This is the upright steering shaft for a pair of close rear wheels on a one-tonne machine. Heights are from the ground.

- Wheel axle, 40 mm, crosses the shaft at 150 and stays in it for good. The tyres leave 78 mm between them, and the middle of each wheel is 90 mm from the shaft's axis.
- Two taper roller bearings, bore 40: outer faces at 324 (facing down) and 464 (facing up). Their housing is 80 mm outside, and the chassis bulkhead stands 43 mm behind the shaft's axis.
- Lower shaft seal: 55 mm bore, at 316 to 324.
- Above the upper bearing: a 10 mm sleeve, then a slotted nut M40 × 1.5, 9 mm high.
- Steering post socket: 34 mm bore, from 495 to 575, with an M10 cross bolt at 545.

Loads: 10 kN down, and 4 kN sideways at the ground when the wheels scrub. Wet and dirty below the seal. 150 a year.

Everything but the axle goes on from the top, so the diameters fall upward: 60, 50, then 34 mm. The shaft is turned from S355 between chuck and centre, 456 mm long, and plated with its seats masked.

The 60 mm part runs from 114 to 324 mm above the ground. It leaves 9 mm to each tyre and keeps 10 mm of steel on each side of the 40 mm axle hole. S355 lets the axle be welded in. The step at 324 carries the lower bearing. On a 55 mm part, to suit the brief's seal, it would be only 2.5 mm wide, and its inner radius and outer chamfer take 1.5 of that.

Just above that step the slimmer shaft takes the full moment. With the weight shared by both wheels, seats for the brief's 40 mm bearings would bear 4,000 N × 324 mm / 6,283 mm³ = 206 MPa, below the yield of 325 for the 65 mm bar. But on uneven ground one wheel can carry all 10 kN, 90 mm off the axis: (1,296,000 + 900,000) N mm / 6,283 mm³ = 350 MPa. That is 25 MPa over the yield, and the shaft would bend. So the seats are 50 mm, which brings the stress down to 2,196,000 / 12,272 = 179 MPa. The step's inner corner has a radius of 0.5 mm, which clears the bearing's own. In a sharp corner, scrubbing to and fro would start a crack.

This asks changes of the designers of the parts around it. The bearings must be the slim ones, 50 × 72 × 15, with their outer faces still at 324 and 464, as a housing for the common 80 mm size would hit the bulkhead. The housing goes to 82 mm outside, which keeps 5 mm of wall round the bearings and leaves 2 mm to the bulkhead. Between the bearings its bore goes from 56 to 64 mm, which clears their cages and leaves each outer ring a shoulder of 4 mm. The deck's hole for it and the bore of its flange grow by 2 mm too, and the flange's weld bevel goes from 7 to 6 mm to stay clear of the screw heads. The seals become 60 × 72 × 8, the sleeve 60 mm outside and 50.1 inside, and the nut M50 × 1.5, 11 mm high.

The thread for the nut starts at 474. Above it a short cone leads to the spigot, turned for 0.06 mm of play in the post's socket and cross drilled 10.2 mm for the bolt.

The model, in build123d:

```python
"""Kingpin. z = 0 is its lower end, 114 above the ground; the axle and the cross bolt lie along y."""

import math
from build123d import *

DECK_Z = 325
REAR_D = 300
STEER_BEARING = (50, 72, 15)
KINGPIN_D = 60
SEAT_CORNER = 0.5  # inner radius of the lower bearing's step, smaller than the bearing's own
HEAD_TUBE_L = 158
SEAL_ROOM = 9
SEAL_SLEEVE_L = 10
HEAD_FLANGE_T = 10
REAR_AXLE_D = 40
STEER_BOLT_Z = 545
STEER_BOLT_HOLE = 10.2
SPIGOT_D = 34
PIN_PLAY = 0.06
CUT = Mode.SUBTRACT
Y = Vector(0, 1, 0)


def outline(*corners):
    """A face through corners (x, y) or (x, y, radius)."""
    points, runs = [Vector(c[0], c[1]) for c in corners], []
    for k, (p, corner) in enumerate(zip(points, corners)):
        back, on = (points[k - 1] - p).normalized(), (points[(k + 1) % len(points)] - p).normalized()
        radius, half = corner[2] if len(corner) > 2 else 0, math.radians(back.get_angle(on)) / 2
        reach = radius / math.tan(half)
        runs.append((p + back * reach, p + (back + on).normalized() * (radius / math.sin(half) - radius), p + on * reach) if radius else (p,))
    edges = [Edge.make_three_point_arc(*run) for run in runs if len(run) == 3]
    edges += [Edge.make_line(a[-1], b[0]) for a, b in zip(runs, runs[1:] + runs[:1]) if (a[-1] - b[0]).length > 1e-6]
    face = Face(Wire.combine(edges)[0])
    return face if face.normal_at().Z > 0 else -face


def drill(diameter, starts, way, depth, countersink=0):
    """Holes in the open part."""
    tools = [Solid.make_cylinder(diameter / 2, depth, Plane(p, z_dir=way)) for p in starts]
    tools += [Solid.make_cone(countersink / 2, diameter / 2, (countersink - diameter) / 2, Plane(p, z_dir=way)) for p in starts if countersink]
    add(tools, mode=CUT)


def spin(*profile, mode=Mode.ADD):
    """A body of revolution about z on the open part, through corners (radius, z) or (radius, z, fillet)."""
    revolve(Plane.XZ * outline(*profile), Axis.Z, mode=mode)


KINGPIN_Z, HEAD_TUBE_Z = REAR_D / 2 - 36, DECK_Z - HEAD_FLANGE_T
STEER_BEARING_Z = (HEAD_TUBE_Z + SEAL_ROOM, HEAD_TUBE_Z + HEAD_TUBE_L - SEAL_ROOM)
KINGPIN_SEAT, KINGPIN_NUT = STEER_BEARING_Z[0] - KINGPIN_Z, STEER_BEARING_Z[1] + SEAL_SLEEVE_L - KINGPIN_Z

# Runs up through its two bearings into the steering post's socket
top, end = KINGPIN_NUT, STEER_BOLT_Z + 25 - KINGPIN_Z
r, seat, spigot = KINGPIN_D / 2, STEER_BEARING[0] / 2, (SPIGOT_D - PIN_PLAY) / 2
with BuildPart() as part:  # seats for the bearings, M50 x 1.5 for the lock nut
    spin((0, 0), (r - 1, 0), (r, 1), (r, KINGPIN_SEAT - 1), (r - 1, KINGPIN_SEAT), (seat, KINGPIN_SEAT, SEAT_CORNER), (seat, top + 14), (spigot, top + 17), (spigot, end - 1),
         (spigot - 1, end), (0, end))
    drill(REAR_AXLE_D, [(0, -40, REAR_D / 2 - KINGPIN_Z)], Y, 80)
    drill(STEER_BOLT_HOLE, [(0, -30, STEER_BOLT_Z - KINGPIN_Z)], Y, 60)

result = part.part
```
